- Carries two mirrored motor and gear drives of a toy car.
- Datum: middle of the wheel axle; x outward, positions as (y back, z up).
- Motors at (-13.07, -0.77): cans 12 mm round with flats 10 apart, from x = 2.4 to 17.4, then a 4 mm bush 0.7 long. One flat faces the first gear. Motors come with leads soldered on, and go in with their pinions fitted, 4.6 across from x = 18.6 to 20.7.
- First gear at (-7.51, 3.89), 11.4 across, on a 1 mm pin from x = 14 to 22.
- Second gear at (-1.36, 7.73), 11.4 across, pin from x = 10.3 to 20.3.
- Axle at (0, 0): 2 mm, inner end at x = 6.6; its gear, 11.8 across, starts at x = 10.
- A separate clamp bar lies across both cans and keeps the motors in. Its ends are 3.9 mm round, at (-15.73, 6.91), and reach x = 19.2.
- Lids close each side at x = 19.2. Each has two 1.7 mm tapping screws, one into the case at (6.7, 4.6) and one into the clamp bar's end, and two pegs, 1.5 mm thick and 3 long, at (-6.3, -5.1) and (-8.1, 11.8).
- Room: y from -19.5 to 10.
- Loads: teeth up to 3.4 N when a motor stalls; 8 N inward on the axle when a wheel is fitted.
- 100,000 a year.

Gear centres decide how a small train runs, so all the pins, motors and inner axle bearings sit in one ABS moulding. Two tubs stand back to back on a 1 mm web. The mould parts in that web, and each half forms one tub, so the pin and axle centres on a side come from the same steel. At the mouth the tubs' walls are 0.9 mm, with 0.3 mm of room round the gears.

Pins press at least 2.5 mm deep into 0.99 mm seats on 3 mm posts. The axle runs in a bore that narrows from 2.17 to 2.09 mm by its draft. Its post is 4.1 mm thick and braced by two webs, since it also takes the 8 N push.

The motors drop sideways into an open pocket, because their leads would have to be threaded through a closed bore. A slide forms it. Each motor rests at two places: its bush in a 4.04 mm U-seat next to the gears, and its can on a 1.2 mm wide land.

The part in CadQuery (millimetres):

```python
"""Gear case. Two tubs back to back with the inner bearings of the trains; in front of them an open pocket, into which both motors drop with their leads."""

import math
import cadquery as cq


def tan(degrees):
    return math.tan(math.radians(degrees))


def polar(radius, angle, about=(0, 0)):
    return about[0] + radius * math.cos(math.radians(angle)), about[1] + radius * math.sin(math.radians(angle))


DRAFT = 0.6  # ribs, bosses and bores
PLAY = 0.1
RIB = 0.9
WHEEL_X = 34.2
SOCKET_FLOOR_Z = 4.5
MODULE = 0.4
SHIFT = 0.3
CENTRE_PLAY = 0.05
PINION_TOOTH, WHEEL_TOOTH = (0.95, 1.4), (1.1, 1.2)  # tip and root, in modules: they stay in mesh with all play taken up
STAGES = ((9, 27), (9, 27), (11, 28))  # pinion and wheel, from the motor on
CENTRES = [MODULE * (a + b) / 2 + CENTRE_PLAY for a, b in STAGES]
STAGE_ANGLES = (220, 212, 100)  # from each wheel toward its pinion
AXLE_AT = (0, 0)
SECOND_AT = polar(CENTRES[2], STAGE_ANGLES[2])
FIRST_AT = polar(CENTRES[1], STAGE_ANGLES[1], SECOND_AT)
MOTOR_AT = polar(CENTRES[0], STAGE_ANGLES[0], FIRST_AT)
FIRST_X = 17.5
SECOND_X = 13.5
OUTPUT_X = 10
END_PLAY = 0.15
PIN_SEAT_D = 0.99
PIN_LEAD = 0.3
PIN_L = {FIRST_AT: 8, SECOND_AT: 10}
PIN_END = {FIRST_AT: 22, SECOND_AT: 20.3}
AXLE_D = 2
AXLE_L = 32
AXLE_BORE = AXLE_D + 0.12
AXLE_X = WHEEL_X + SOCKET_FLOOR_Z - PLAY - AXLE_L
MOTOR_D, MOTOR_FLATS, MOTOR_L, MOTOR_X = 12, 10, 15, 17.4  # MOTOR_X: its front face
MOTOR_BUSH_D = 4
MOTOR_BUSH_H = 0.7
MOTOR_TURN = STAGE_ANGLES[0] - 180  # a flat faces the first gear, and the motor drops in square to their line of centres
CASE_X, CASE_WEB, CASE_WALL, CASE_FRONT_Y, GEAR_ROOM = 19.2, 1.0, 0.9, -19.1, 0.3
POCKET_WALL, BUSH_PLAY, CAN_SEAT_X, CAN_STOP_W = 1, 0.04, (5, 6.2), 8  # a motor's seats: its front bush, and the back of its can
POCKET_LIP, POCKET_WEB = 2, 4.7  # how far its outer wall and middle web rise past the motor's axis
CLAMP_AT = (2.9, 7.6)
CASE_SCREW = (6.7, 4.6)
CASE_PEGS = ((-6.3, -5.1), (-8.1, 11.8))
SCREW_LUG_D, PEG_LUG_D, PEG_D, PEG_L, PEG_PLAY = 3.9, 3.4, 1.5, 3, 0.12  # the pegs lead before the pins meet the lid
PIN_POST_D, AXLE_POST_D, BRACE_T = 3, 4.1, 1.1
SMALL_PILOT = 1.35


def along_x(at, d, start, end, draft=0.0):
    """A round pin along x through (y, z): d across at its start, it narrows by the draft toward its end."""
    way = 1 if end > start else -1
    plane = cq.Plane((start, *at), (0, 1, 0), (way, 0, 0))
    length = abs(end - start)
    if draft:
        pin = cq.Solid.makeCone(d / 2, d / 2 - length * tan(draft), length)
    else:
        pin = cq.Solid.makeCylinder(d / 2, length)
    return pin.moved(cq.Location(plane))


def rib(plane, start, end, z_tip, z_root, thick=RIB, draft=DRAFT):
    """A straight rib between two points (x, y) of a plane, drafted from its tip to its root."""
    (x0, y0), (x1, y1) = start, end
    length = math.dist(start, end)
    grow = 2 * abs(z_root - z_tip) * tan(draft)
    return (
        cq.Workplane(plane)
        .transformed(
            rotate=(0, 0, math.degrees(math.atan2(y1 - y0, x1 - x0))),
            offset=((x0 + x1) / 2, (y0 + y1) / 2, z_tip),
        )
        .rect(length, thick)
        .workplane(offset=z_root - z_tip)
        .rect(length + grow, thick + grow)
        .loft(ruled=True)
    )


def tip_radius(teeth):
    return MODULE * (teeth / 2 + (PINION_TOOTH[0] + SHIFT if teeth < 17 else WHEEL_TOOTH[0] - SHIFT))


GEAR_WELLS = [(at, 2 * (tip_radius(wheel) + GEAR_ROOM)) for at, (_, wheel) in zip((FIRST_AT, SECOND_AT, AXLE_AT), STAGES)]  # at the mouth
PINION_ROOM = 2 * (tip_radius(STAGES[0][0]) + GEAR_ROOM)
BULKHEAD_X = MOTOR_X + PLAY
POCKET_WAY = (0, *polar(1, MOTOR_TURN + 90))
POCKET = cq.Plane((0, *MOTOR_AT), (1, 0, 0), POCKET_WAY)  # x along the motors, y toward the first gears, z out of the pocket


def can_along_x(grow, start, end):
    """The can's section, grown, where the motor lies; it narrows by the draft from start to end."""
    across = cq.Plane((start, *MOTOR_AT), (0, *polar(1, MOTOR_TURN)), (1, 0, 0))
    width = MOTOR_FLATS + 2 * (grow - (end - start) * tan(DRAFT))
    flats = rib(across, (0, -MOTOR_D), (0, MOTOR_D), end - start, 0, width)
    return flats.intersect(along_x(MOTOR_AT, MOTOR_D + 2 * grow, start, end, DRAFT))


def case_outside(start, end):
    """The case's outline from start to end: a lobe round each wheel and the motor, and a lug in each corner between them."""
    rounds = [(at, d + 2 * CASE_WALL) for at, d in GEAR_WELLS] + [(CASE_SCREW, SCREW_LUG_D)] + [(at, PEG_LUG_D) for at in CASE_PEGS]
    rounds.append((polar(PEG_LUG_D / 2, 90, CASE_PEGS[0]), PEG_LUG_D))  # fills the corner over the lower lug
    grow = (CASE_X - start) * tan(DRAFT)
    front = cq.Workplane("XY").box(100, 5, 20).translate((0, CASE_FRONT_Y - 2.5, 0))
    lobes = can_along_x(PLAY + POCKET_WALL + grow, start, end).cut(front)
    for at, d in rounds:
        lobes = lobes.union(along_x(at, d + 2 * grow, start, end, DRAFT))
    return lobes


def cradle(width, d, start, end, top, draft=DRAFT, about=(0, 0)):
    """A slot from start to end along the motors, open the way that they drop in; its floor is a round of d."""
    inset = d * tan(draft)
    mouth = (
        cq.Workplane("XY", origin=((start + end) / 2, 0, 0))
        .box(end - start + 2, 2 * d, top, centered=(True, True, False))
    )
    slot = (
        cq.Workplane(obj=along_x((0, 0), d, start - 1, end + 1))
        .union(mouth)
        .intersect(rib("XY", (start + inset, 0), (end - inset, 0), -d, top, width - 2 * inset, draft))
    )
    return cq.Workplane(obj=slot.val().moved(cq.Location(POCKET) * cq.Location((0, *about))))


def motor_pocket(top=12):
    """For the left motor: room for its leads, can and pinion, seats for its can and its front bush, and one for the clamp."""
    wide, round_d, back = MOTOR_FLATS + 2 * PLAY, MOTOR_D + 2 * PLAY, MOTOR_X - MOTOR_L - PLAY
    return (
        cradle(CAN_STOP_W, round_d - 1, CASE_WEB / 2, back + 1, top)
        .union(cradle(wide, round_d, back, CAN_SEAT_X[0], top))
        .union(cradle(MOTOR_FLATS + BUSH_PLAY, MOTOR_D + BUSH_PLAY, CAN_SEAT_X[0] - 1, CAN_SEAT_X[1] + 1, top, 0))
        .union(cradle(wide, round_d, CAN_SEAT_X[1], BULKHEAD_X, top))
        .union(cradle(MOTOR_BUSH_D + BUSH_PLAY, MOTOR_BUSH_D + BUSH_PLAY, MOTOR_X - 1, CASE_X, top, 0))
        .union(cradle(PINION_ROOM, PINION_ROOM, BULKHEAD_X + MOTOR_BUSH_H, CASE_X + 1, top, 0))
        .union(cradle(SCREW_LUG_D + PLAY, SCREW_LUG_D + PLAY, MOTOR_X - 1, CASE_X + 1, top, 0, CLAMP_AT))
        .union(rib(POCKET, (-1, 0), (back + 1, 0), POCKET_WEB, top, wide + 2 * POCKET_WEB * tan(DRAFT)))
        .union(rib(POCKET, (-1, -wide / 2), (BULKHEAD_X, -wide / 2), POCKET_LIP, top, 6))
        .union(rib(POCKET, (-1, -wide / 2), (CASE_X + 1, -wide / 2), POCKET_WEB, top, 7))
        .union(rib(POCKET, (BULKHEAD_X + POCKET_WALL, CLAMP_AT[0]), (CASE_X + 1, CLAMP_AT[0]), 0, top, SCREW_LUG_D + 2 * CASE_WALL, 0))
    )


web, floor = CASE_WEB / 2, BULKHEAD_X + POCKET_WALL

wall = cq.Plane((floor, *MOTOR_AT), (0, *polar(1, MOTOR_TURN)), (1, 0, 0))  # between motor and gears
room = (
    cq.Workplane(obj=along_x(*GEAR_WELLS[0], CASE_X, web, DRAFT))
    .union(along_x(*GEAR_WELLS[1], CASE_X, web, DRAFT))
    .cut(rib(wall, (0, -MOTOR_D), (0, MOTOR_D), 0, -floor, MOTOR_FLATS + 2 * (PLAY + POCKET_WALL)))
    .union(along_x(*GEAR_WELLS[2], CASE_X, web, DRAFT))
)
for at, d, x in ((FIRST_AT, PIN_POST_D, FIRST_X), (SECOND_AT, PIN_POST_D, SECOND_X), (AXLE_AT, AXLE_POST_D, OUTPUT_X)):
    room = room.cut(along_x(at, d, x - END_PLAY, 0, -DRAFT))
room = room.union(along_x(FIRST_AT, PINION_ROOM, FIRST_X - END_PLAY, CASE_X))
for angle in (0, 270):  # webs that brace the axle's bearing
    room = room.cut(rib("YZ", polar(AXLE_BORE / 2, angle), polar(GEAR_WELLS[2][1] / 2 + 0.2, angle), OUTPUT_X - 1, 0, BRACE_T))

case = case_outside(0, CASE_X).cut(room).cut(motor_pocket())
for (at, end), x in zip(PIN_END.items(), (FIRST_X, SECOND_X)):
    case = case.cut(along_x(at, PIN_SEAT_D, end - PIN_L[at], x))
    case = case.cut(along_x(at, PIN_SEAT_D + 2 * PIN_LEAD, x - END_PLAY, x - END_PLAY - 2 * PIN_LEAD, 30))
case = (
    case.cut(along_x(AXLE_AT, AXLE_BORE + PLAY / 2, OUTPUT_X, AXLE_X - 0.4, DRAFT))
    .cut(along_x(AXLE_AT, AXLE_BORE + 0.4, OUTPUT_X - END_PLAY, OUTPUT_X - END_PLAY - 0.5, 30))
    .cut(along_x(AXLE_AT, AXLE_BORE - 2 * PLAY, AXLE_X, web, DRAFT))
    .cut(along_x(CASE_SCREW, SMALL_PILOT, CASE_X, CASE_X - 12, DRAFT))
)
for at in CASE_PEGS:
    case = case.cut(along_x(at, PEG_D + PEG_PLAY, CASE_X, CASE_X - 3 * PEG_L, DRAFT))

result = case.mirror("YZ", union=True)
```
